- Covers a keyboard well in the roof of a mobile robot's cabinet, and carries the monitor on its underside. Opened, it is the operator's screen.
- Datum: the hinge axis, 6 mm above the roof; distances run toward the free edge.
- The roof's opening lies from 32 to 296 mm and is 509 mm long.
- Two torque hinges of 6 N m each, 337 mm apart. Each leaf's top face is 6 mm above the axis, with two 4.5 mm holes 24 apart, 19 mm from the axis.
- Monitor: 2.9 kg, its centre 167 mm out. Its four tabs have 4.5 mm holes on 146 × 485 mm, the first row 94 mm out, and lie level with the hinge leaves.
- It must stay at any angle, and stop a little past upright, at about 104°.
- Dust and spatter fall on it.
- 60 a year.

Spatter and dust argue against holes in the top, so hinges and monitor hang on eight M4 studs welded to the underside. That calls for weldable sheet: 2 mm DC01, laser cut, folded and powder coated.

The lid is 523 mm long and reaches 302 mm from the axis, so it overlaps the opening by 7 mm at each end and 6 at the free edge. Two folded rims, 14 mm deep, stiffen it and stand on the roof.

It weighs about 2.6 kg, with its centre 149 mm out. With the monitor that makes 8.6 N m when level, and the hinges hold 12, so it stays where it is left.

Behind the axis the sheet runs on by 4.2 mm as a heel. At 104° this heel meets the roof and stops the lid, which saves a stay.

The part in OpenSCAD (millimetres):

```openscad
// Lid, as it lies when shut. x runs from the hinge axis toward the free edge, and z up from that axis; y runs along it, and counts from the robot's waist axis.

$fn = 96;
eps = 0.01;

SHEET = 2;
LID_Y = [937, 1460];
LID_WIDTH = 302;

bottom = -6;
top = 8;
hinge_edge = 6;
heel = -4.2;
bend = SHEET;      // inner radius of the folds

// Rectangle from (u0, v0) to (u1, v1), with its upper corners rounded.
module arch(u0, u1, v0, v1, radius) {
    hull() {
        translate([u0, v0])
            square([u1 - u0, v1 - radius - v0]);
        for (u = [u0 + radius, u1 - radius])
            translate([u, v1 - radius])
                circle(r = radius);
    }
}

// Sheet that is folded down along both ends.
module folded() {
    translate([hinge_edge, 0, 0])
        rotate([90, 0, 90])
            linear_extrude(height = LID_WIDTH - hinge_edge)
                difference() {
                    arch(LID_Y[0], LID_Y[1], bottom, top, bend + SHEET);
                    arch(LID_Y[0] + SHEET, LID_Y[1] - SHEET, bottom - eps, top - SHEET, bend);
                }
}

union() {
    folded();
    translate([heel, LID_Y[0] + 4, top - SHEET])      // its heel meets the roof when it is open
        cube([hinge_edge - heel + eps, LID_Y[1] - LID_Y[0] - 8, SHEET]);
}
```
